A servo motor hangs from this flange, which also carries the main shaft bearing. Depths run rearward from the mounting face; x is right and y up, seen from the front.

Requirements:
- Machine side: pilot 80 j6, at most 3 mm high; four 7 mm holes on a 100 mm circle, at 45 degrees.
- Bearing 17 x 47 x 14 from depth 9.5 to 23.5, without end play, under 945 N radial load; flange up to 90 °C.
- It is held by a 47 x 1.75 mm retaining ring with a 15 degree bevel. A 47 x 7 mm shaft seal may be added in front.
- Motor body: 89.4 mm square, joint at depth 9.9, bore 77 mm, sealed by a 1.5 mm O-ring.
- M4 x 12 screws from the front at (39.5, 23), (-23, 39.5), (-39.5, -23), (23, -39.5); heads 4 mm high, below the mounting face.
- The potted winding begins at depth 28.
- 10,000 a year.

With a hub, a pilot and screw pockets on one plate, 10,000 a year justifies a die casting in A380. Only the fits, faces and holes are machined.

The bearing's centre lies some 15 mm behind the 3.5 mm web, so its load tries to tilt the hub. Eight ribs tie the hub to the spigot. The hub ends at depth 26.5, which leaves 1.5 mm to the winding.

The seat is 0.03 mm tight. Aluminium outgrows the bearing near 85 °C, so the ring is also set in retaining compound. Behind it is a 40 mm shoulder; in front, a groove with a 15 degree flank lets the bevelled ring wedge out the end play. The bore ahead is 47.02 mm, so the bearing slides through and a seal fits later.

Each screw sits in an open notch 5.8 mm deep. Its head ends 1.8 mm below the face, with 4.1 mm of metal under it. Pockets in the face keep the walls even for casting.

CAD program (FreeCAD, mm):

```python
"""Front flange. z = 0 is the mounting face and Z points forward, so depths are negative."""

import FreeCAD as App
import Part
from FreeCAD import Vector
from math import cos, hypot, radians, sin, tan

FRAME = 89.4
HALF = FRAME / 2
STOCK = 0.4  # left on those faces of a casting that are machined
LEAD_IN = 0.5
DRAFT_OUT, DRAFT_DEEP, DRAFT_IN = 1.5, 2, 3
FLANGE_T, FLANGE_R, FLANGE_EDGE = 9.9, 6, 1
PILOT_D, PILOT_H = 80, 2.74
BOLT_CIRCLE, BOLT_HOLE = 100, 7
NOTCH_R, NOTCH_DEPTH, NOTCH_MOUTH, NOTCH_RAMP = 4.4, 5.8, (17.5, 28.6), 5
SEAL_D = 47.02  # H8 for the optional 17 x 47 x 7 shaft seal, which lies between the retaining ring and the mounting face
FRONT_HUB_AT, FRONT_HUB_D, FRONT_SHOULDER_D, SEAL_BOSS_D = -26.5, 53.5, 40, 55
PILOT_RING_BORE, FACE_POCKET_DEPTH, FACE_RIM, CORED_HOLE, BACK_GROOVE = 72, 4.5, 2.3, 6.4, (2.2, 2.6)  # these keep the walls even
FRONT_RIBS, FRONT_RIB_H = 8, 9.5
WEB_T, WEB_RIB_T, SPIGOT_H, SPIGOT_BORE, CAST_R = 3.5, 3.1, 6, 71, 0.7
GROOVE_W = 2
GROOVE_DEPTH = 1.15
GROOVE_FROM = 2
FLUTE_IN = 14.5
RIB_OUT = 28
TIE_OUT, TIE_ACROSS = 39.5, 23
FRONT_TIES = [(-TIE_OUT, -TIE_ACROSS), (-TIE_ACROSS, TIE_OUT), (TIE_OUT, TIE_ACROSS), (TIE_ACROSS, -TIE_OUT)]
FRONT_BORE = 77
SPIGOT_PLAY = 0.04
CLEARANCE = {2.5: 2.9, 3: 3.4, 4: 4.5}
FRONT_BEARING, FRONT_BEARING_AT = (17, 47, 14, 26.2), -23.5
FRONT_BEARING_FACE = FRONT_BEARING_AT + FRONT_BEARING[2]
SEAT_GRIP = 0.03
BEARING_EDGE = 0.3
BORE_RING = (50.4, 1.6, 1.75)
RING_BEVEL = 15
BEVEL_FROM_D = 46

ORIGIN, AXIS = Vector(0, 0, 0), Vector(0, 0, 1)


def lean(depth, angle):
    return depth * tan(radians(angle))


def polar(r, angle):
    return r * cos(radians(angle)), r * sin(radians(angle))


def edges_at(shape, z):
    """The edges whose ends all lie at that height."""
    return [e for e in shape.Edges if all(abs(v.Z - z) < 1e-3 for v in e.Vertexes)]


def goes_round(edge):
    """Whether both ends of the edge are equally far from the Z axis."""
    first, last = edge.Vertexes[0], edge.Vertexes[-1]
    return abs(hypot(first.X, first.Y) - hypot(last.X, last.Y)) < 0.01


def drafted(core, radius, z, height, angle):
    """A solid from z to z + height whose sides lean in; it starts on the outline that lies radius outside the core."""
    start = core.makeOffset2D(radius).Wires[0]
    end = core.makeOffset2D(radius - lean(abs(height), angle)).Wires[0]
    return Part.makeLoft([start.translated(Vector(0, 0, z)), end.translated(Vector(0, 0, z + height))], True, True)


def half_section(points, radii=None):
    """A closed (r, z) outline, revolved about Z; radii rounds the corners of those numbers."""
    points = [Vector(r, 0, z) for r, z in points]
    corners = []
    for i, point in enumerate(points):
        radius = (radii or {}).get(i)
        if radius:
            back = (points[i - 1] - point).normalize()
            ahead = (points[(i + 1) % len(points)] - point).normalize()
            half = back.getAngle(ahead) / 2
            middle = (back + ahead).normalize() * (radius / sin(half) - radius)
            corners.append([point + back * (radius / tan(half)), point + middle, point + ahead * (radius / tan(half))])
        else:
            corners.append([point])
    edges = []
    for last, corner in zip(corners[-1:] + corners[:-1], corners):
        edges.append(Part.LineSegment(last[-1], corner[0]).toShape())
        if len(corner) == 3:
            edges.append(Part.Arc(*corner).toShape())
    return Part.Face(Part.Wire(edges)).revolve(ORIGIN, AXIS, 360)


def spigot_cut(bore, face, way):
    """What the lathe takes off a casting to leave a joint face, a spigot for that bore and its O-ring groove."""
    r, root = (bore - SPIGOT_PLAY) / 2, bore / 2 - GROOVE_DEPTH
    outline = [(FRAME, 0), (r, 0), (r, GROOVE_FROM), (root, GROOVE_FROM), (root, GROOVE_FROM + GROOVE_W), (r, GROOVE_FROM + GROOVE_W),
               (r, SPIGOT_H - LEAD_IN), (r - LEAD_IN - 1, SPIGOT_H + 1), (FRAME, SPIGOT_H + 1)]
    return half_section([(x, face + way * z) for x, z in outline])


def notch_outline(z, flare, ramp):
    """The notch for a screw's head in the +X side; its inner wall is a ramp."""
    r = NOTCH_R + flare
    inner, outer = (Vector(TIE_OUT, TIE_ACROSS, z) + Vector(*polar(r, angle), 0) for angle in (225, 100))
    arc = Part.Arc(inner, Vector(TIE_OUT - r, TIE_ACROSS, z), outer).toShape()
    sides = Part.makePolygon([outer, Vector(HALF + 1, NOTCH_MOUTH[1] + flare, z), Vector(HALF + 1, NOTCH_MOUTH[0] - ramp, z),
                              Vector(TIE_OUT + 1, NOTCH_MOUTH[0] + 0.5 - ramp, z), inner])
    return Part.Wire([arc] + sides.Edges)


def face_pocket():
    """Between the pilot, a mounting hole and the side that has no notch there."""
    hole = polar(BOLT_CIRCLE / 2, -45)
    points = [(0, 0), polar(BOLT_CIRCLE / 2, -50), hole, (HALF - FACE_RIM, -RIB_OUT - 2), (HALF - FACE_RIM, -FLUTE_IN), (0, -FLUTE_IN), (0, 0)]
    outline = Part.Face(Part.makePolygon([Vector(x, y, 0) for x, y in points]))
    outline = outline.cut(Part.makeCylinder(PILOT_D / 2 + 3 * STOCK, 2, Vector(0, 0, -1)))
    outline = outline.cut(Part.makeCylinder(BOLT_HOLE / 2 + FACE_RIM, 2, Vector(*hole, -1)))
    core = outline.Faces[0].makeOffset2D(-0.9)
    pocket = drafted(core, 0.9, STOCK, -FACE_POCKET_DEPTH, DRAFT_IN)
    return pocket.makeFillet(CAST_R - 0.1, edges_at(pocket, STOCK - FACE_POCKET_DEPTH))


def rib_outline(start, end, width, z):
    """A rib's outline along +X at that height."""
    side = width / 2
    return Part.makePolygon([Vector(start, -side, z), Vector(end, -side, z), Vector(end, side, z), Vector(start, side, z), Vector(start, -side, z)])


def front_flange_casting():
    back, top, web = -FLANGE_T - STOCK, PILOT_H + STOCK, STOCK - WEB_T
    spigot_end, spigot_r, ring_r = -FLANGE_T - SPIGOT_H, FRONT_BORE / 2 + STOCK, SPIGOT_BORE / 2
    pilot_r, recess_r, boss_r, hub_r = PILOT_D / 2 + STOCK, PILOT_RING_BORE / 2, SEAL_BOSS_D / 2, FRONT_HUB_D / 2
    seal_r, shoulder_r, seat_z = SEAL_D / 2 - STOCK, FRONT_SHOULDER_D / 2 - STOCK, FRONT_BEARING_AT + STOCK

    notch = Part.makeLoft([notch_outline(-NOTCH_DEPTH, 0, 0), notch_outline(STOCK, lean(NOTCH_DEPTH, DRAFT_IN), NOTCH_RAMP)], True, True)
    notch = notch.makeFillet(CAST_R - 0.1, edges_at(notch, -NOTCH_DEPTH))
    pocket = face_pocket()

    inset = HALF - FLANGE_R
    core = Part.makePlane(2 * inset, 2 * inset, Vector(-inset, -inset, 0))
    casting = drafted(core, FLANGE_R, back, STOCK - back, DRAFT_OUT)
    casting = casting.makeChamfer(FLANGE_EDGE, edges_at(casting, STOCK))
    casting = casting.cut(Part.makeCylinder(recess_r + 0.5, FRAME, Vector(0, 0, -HALF)))
    # Pilot ring, web, hub and spigot
    casting = casting.fuse(half_section([
        (pilot_r + 2, 0), (pilot_r + 2, STOCK), (pilot_r + 0.15, STOCK), (pilot_r, top), (recess_r, top), (recess_r - 0.7, STOCK), (boss_r + 0.7, STOCK), (boss_r, top),
        (seal_r, top), (seal_r - lean(top - seat_z, DRAFT_DEEP), seat_z), (shoulder_r, seat_z), (shoulder_r - 0.2, FRONT_HUB_AT), (hub_r, FRONT_HUB_AT),
        (hub_r + lean(web - FRONT_HUB_AT, DRAFT_DEEP), web), (ring_r - lean(web - spigot_end, DRAFT_DEEP), web), (ring_r, spigot_end), (spigot_r, spigot_end), (spigot_r + 0.2, back)],
        {2: CAST_R - 0.1, 5: CAST_R, 6: CAST_R, 9: CAST_R, 13: 1.5, 14: 1.5})).removeSplitter()
    inner, outer, floor = spigot_r + 0.6, spigot_r + 0.6 + BACK_GROOVE[0], back + BACK_GROOVE[1]
    casting = casting.cut(half_section([(inner, back), (inner + 0.2, floor), (outer - 0.2, floor), (outer, back)], {1: CAST_R, 2: CAST_R}))
    # Ribs from hub to spigot
    start, end, draft = seal_r + 0.5, ring_r + 1.5, lean(FRONT_RIB_H, DRAFT_IN)
    rib = Part.makeLoft([rib_outline(start, end, WEB_RIB_T, web),
                         rib_outline(start + draft, end - draft, WEB_RIB_T - 2 * draft, web - FRONT_RIB_H)], True, False)
    ribs = [rib.rotated(ORIGIN, AXIS, (i + 0.5) * 360 / FRONT_RIBS) for i in range(FRONT_RIBS)]
    casting = casting.multiFuse(ribs).removeSplitter()
    # The edges along the web lead the fillet on up the hub and the spigot
    roots = [e for e in edges_at(casting, web) if not goes_round(e)]
    roots += [e for e in edges_at(casting, web - FRONT_RIB_H) if goes_round(e)]
    casting = casting.makeFillet(CAST_R, roots)
    # Screw notches, face pockets and cored mounting holes
    for angle in (0, 90, 180, 270):
        casting = casting.cut(notch.rotated(ORIGIN, AXIS, angle))
        casting = casting.cut(pocket.rotated(ORIGIN, AXIS, angle))
        depth = STOCK - back
        casting = casting.cut(Part.makeCone(CORED_HOLE / 2 - lean(depth, DRAFT_IN), CORED_HOLE / 2, depth,
                                            Vector(*polar(BOLT_CIRCLE / 2, angle + 45), back)))
    return casting


def bevel_z(diameter):
    """The place of the cone on which the bevelled ring meets its groove."""
    return FRONT_BEARING_FACE + BORE_RING[2] - lean((diameter - BEVEL_FROM_D) / 2, RING_BEVEL)


RING_GROOVE_AT = bevel_z(BORE_RING[0]) - BORE_RING[1]

pilot_r, seal_r, seat_r, shoulder_r = PILOT_D / 2, SEAL_D / 2, (FRONT_BEARING[1] - SEAT_GRIP) / 2, FRONT_SHOULDER_D / 2
ring_r, over = BORE_RING[0] / 2, PILOT_H + 1
flange = front_flange_casting()
# Mounting face, pilot, seal seat, bearing seat and its ring groove
flange = flange.cut(half_section([
    (0, over), (FRAME, over), (FRAME, 0), (pilot_r, 0), (pilot_r, PILOT_H - LEAD_IN), (pilot_r - LEAD_IN, PILOT_H),
    (seal_r + LEAD_IN, PILOT_H), (seal_r, PILOT_H - LEAD_IN), (seal_r, bevel_z(SEAL_D)), (ring_r, bevel_z(BORE_RING[0])),
    (ring_r, RING_GROOVE_AT), (seat_r + BEARING_EDGE, RING_GROOVE_AT), (seat_r, RING_GROOVE_AT - BEARING_EDGE), (seat_r, FRONT_BEARING_AT),
    (shoulder_r, FRONT_BEARING_AT), (shoulder_r, FRONT_HUB_AT - 1), (0, FRONT_HUB_AT - 1)]))
flange = flange.cut(spigot_cut(FRONT_BORE, -FLANGE_T, -1))
for angle in (45, 135, 225, 315):
    flange = flange.cut(Part.makeCylinder(BOLT_HOLE / 2, FRAME, Vector(*polar(BOLT_CIRCLE / 2, angle), -HALF)))
for x, y in FRONT_TIES:
    flange = flange.cut(Part.makeCylinder(CLEARANCE[4] / 2, FRAME, Vector(x, y, -HALF)))

result = flange
Part.show(result)
```
